Our fitters reach the robot's batteries through an opening in the back of its plastic body. Please design the door for it; we need 150 a year.

The opening is 230 mm wide and 400 mm high with 25 mm corner radii, its sill 155 mm above the floor. The body is a slightly flattened oval and tapers: measured from its centre line, the back lies at 277 mm at a height of 130, 274 at 200, 261 at 310, 240 at 420, 212 at 530 and 173 at 660, and the sides at 277, 275, 264, 247, 224 and 191. Its wall is 3.2 mm thick.

The door must come right off, so that nothing hangs in the way, yet mustn't lift off while locked. Our standard cam lock has a 19 mm threaded body, 16 mm long from its head to the cam, with flats 16 mm apart, and a 35 mm cam that should catch behind the opening's top edge. Drinks run down the outside, and the door shows, so it should follow the body.

The door curves both ways and needs hooks and lugs on its inside, and a lock boss that stands about 5 mm out of its face. Printed in PA12 powder it is one piece without a tool, which pays at 150 a year. It is then painted.

The panel is 3 mm thick and follows the body 0.8 mm outside it. It laps the opening by 10 mm all round. That sheds drink at the sides and the sill, but not at the top: there, drink that runs down the body would enter the 0.8 mm gap behind the door's edge and could drip on the batteries. So a soft closed-cell foam strip, 6 mm wide and 1.5 mm thick, is stuck inside the top edge and round both upper corners after painting. The fitter presses the door's top in to turn the key, and the lock then keeps the strip squeezed to 0.8 mm.

Two hooks, 60 mm to each side of the middle, stand on the sill and reach 6 mm down behind it. Two lugs lie just under the opening's top edge and stop the door from being lifted. Once the cam is turned, the top tilts out, the lugs come clear and the hooks lift off.

The lock sits below the top edge, in a boss 30 mm across and 10 mm thick. Its hole has two flats, so the lock can't turn with the key.

The part in build123d (millimetres):

```python
"""Hatch."""

import math
from functools import cache
from build123d import *

DOWN = (Align.CENTER, Align.CENTER, Align.MAX)
SIDES = (1, -1)  # left, right
SKIRT_WALL = 3.2
SKIRT_ROWS = [(60, -274, 274, -274, 274, 2), (130, -277, 277, -277, 277, 2), (200, -275, 275, -274, 274, 2), (310, -264, 264, -261, 261, 2),
              (420, -247, 247, -240, 240, 2), (530, -224, 224, -212, 212, 2), (660, -191, 191, -173, 173, 2.05), (760, -162, 162, -141, 141, 2.15), (900, -119, 119, -94, 94, 2.3)]
HATCH_OPENING, HATCH_Z, HATCH_LAP, HATCH_T, HATCH_GAP, LOCK_Z, HOOK_X = (230, 400, 25), 355, 10, 3, 0.8, 528, 60
HATCH_SILL, HATCH_TOP = HATCH_Z - HATCH_OPENING[1] / 2, HATCH_Z + HATCH_OPENING[1] / 2
LOCK_D, LOCK_FLAT, LOCK_L, LOCK_DOOR, LOCK_CAM = 19, 16, 16, 10, 35


def eased(rows, count):
    """Rows at even steps, on curves that pass through the given ones and never overshoot them."""
    steps = [math.hypot(b[0] - a[0], max(abs(v - u) for u, v in zip(a[1:5], b[1:5]))) for a, b in zip(rows, rows[1:])]
    rates = [[(v - u) / h for u, v in zip(a, b)] for a, b, h in zip(rows, rows[1:], steps)]
    slopes = [rates[0], *([2 * p * q / (p + q) if p * q > 0 else 0 for p, q in zip(a, b)] for a, b in zip(rates, rates[1:])), rates[-1]]
    out = []
    for i in range(count):
        s, k = i * sum(steps) / (count - 1), 0
        while k < len(steps) - 1 and s > steps[k]:
            s, k = s - steps[k], k + 1
        t, h = s / steps[k], steps[k]
        out.append([(1 + 2 * t) * (1 - t) ** 2 * a + t * (1 - t) ** 2 * h * p + t * t * (3 - 2 * t) * b + t * t * (t - 1) * h * q for a, b, p, q in zip(rows[k], rows[k + 1], slopes[k], slopes[k + 1])])
    return out


def ring_points(h, x0, x1, y0, y1, n, widest=None, count=24):
    """Points round one section, an oval of fullness n that is widest at that y, or else in the middle."""
    mid = (y0 + y1) / 2 if widest is None else widest
    turns = [polar(1, 45 + 360 * k / count) for k in range(count)]
    reach = [(abs(c) ** n + abs(s) ** n) ** (-1 / n) for c, s in turns]
    return [Vector((x0 + x1 + (x1 - x0) * c * r) / 2, mid + (y1 - mid if s > 0 else mid - y0) * s * r, h) for (c, s), r in zip(turns, reach)]


def closed_spline(points):
    return Wire(Edge.make_spline(points, periodic=True, parameters=list(range(len(points) + 1))))


def skin(rows, inset=0.0, count=24, at=Plane.XY, widest=None):
    """A smooth solid through rows along the plane's z, or the one that lies inset inside it."""
    grid = [ring_points(*row, widest) for row in eased(rows, count)]
    wires = []
    for i, ring in enumerate(grid):
        below, above = grid[max(i - 1, 0)], grid[min(i + 1, count - 1)]
        points = [p - (ring[(k + 1) % len(ring)] - ring[k - 1]).cross(above[k] - below[k]).normalized() * inset for k, p in enumerate(ring)]
        if i in (0, count - 1):
            points = [Vector(p.X, p.Y, sum(q.Z for q in points) / len(points)) for p in points]
        wires.append(closed_spline([at.from_local_coords(p) for p in points]))
    return Solid.make_loft(wires)


def slab(x=(-600, 600), y=(-600, 600), z=(-600, 2000)):
    """The room between limits, for trimming."""
    return Solid.make_box(x[1] - x[0], y[1] - y[0], z[1] - z[0], Plane((x[0], y[0], z[0])))


def rod(d, start, way, length):
    """A round boss or hole from start along way."""
    return Solid.make_cylinder(d / 2, length, Plane(start, z_dir=way))


def front(y):
    """The sketch plane (x, z) at y; it extrudes toward the front."""
    return Plane.XZ.offset(-y)


def grown(size, by):
    """A rounded rectangle's sizes, larger all round."""
    return size[0] + 2 * by, size[1] + 2 * by, size[2] + by


def polar(r, angle):
    return r * math.cos(math.radians(angle)), r * math.sin(math.radians(angle))


@cache
def skirt_skin(inset=0.0):
    return skin(SKIRT_ROWS, inset, 16)


def skirt_y(x, z, inset=0.0):
    """Of the skirt's back."""
    return max(point.Y for point, _ in skirt_skin(inset).find_intersection_points(Axis((x, 0, z), (0, 1, 0))))


@cache
def hatch_plane():
    """The hatch's own frame: at its lock, z outward and y upward, square to its chord."""
    low, high = HATCH_SILL, HATCH_TOP
    out, catch = Vector(0, high - low, skirt_y(0, low) - skirt_y(0, high)).normalized(), Vector(0, skirt_y(8, LOCK_Z + LOCK_CAM - 3, SKIRT_WALL), LOCK_Z + LOCK_CAM - 3)
    return Plane(catch + out * (LOCK_L - 0.02) - Vector(1, 0, 0).cross(out) * LOCK_CAM, (-1, 0, 0), out)


sill, seat = HATCH_SILL, hatch_plane()
with BuildPart(mode=Mode.PRIVATE) as panel:
    with BuildSketch(front(150)):
        with Locations((0, HATCH_Z)):
            RectangleRounded(*grown(HATCH_OPENING, HATCH_LAP))
    extrude(amount=-150)
    add(skirt_skin(-HATCH_GAP - HATCH_T), mode=Mode.INTERSECT)
    add(skirt_skin(-HATCH_GAP), mode=Mode.SUBTRACT)  # a foam strip, stuck on after painting, shuts this gap along the top
    for s in SIDES:  # hooks that stand on the sill and reach behind it
        x, y = s * HOOK_X, skirt_y(HOOK_X + 6, sill, SKIRT_WALL) - 1
        add([slab((x - 6, x + 6), (y - 4, y + SKIRT_WALL + 4), (sill, sill + 5)), slab((x - 6, x + 6), (y - 4, y), (sill - 6, sill))])
    for s in SIDES:  # lugs under the opening's top keep it from being lifted off its hooks
        y = skirt_y(HOOK_X - 6, HATCH_TOP)
        lug = Face(Wire.make_polygon([(s * HOOK_X - 6, y + out, HATCH_TOP - down) for out, down in ((-7, 7), (10, 7), (10, 0.4), (0, 0.4), (-7, 2.2))]))
        add(Solid.extrude(lug, (12, 0, 0)) & skirt_skin(-HATCH_GAP - HATCH_T / 2))
with BuildPart() as hatch:
    add(seat.location.inverse() * panel.part)
    Cylinder(15, LOCK_DOOR, align=DOWN)
    add(rod(30, (0, 0, -LOCK_DOOR), (0, 0, -1), 10), mode=Mode.SUBTRACT)
    with BuildSketch():
        Circle(LOCK_D / 2 + 0.1)
        Rectangle(LOCK_FLAT + 0.2, 30, mode=Mode.INTERSECT)
    extrude(amount=-20, mode=Mode.SUBTRACT)

result = hatch.part
```
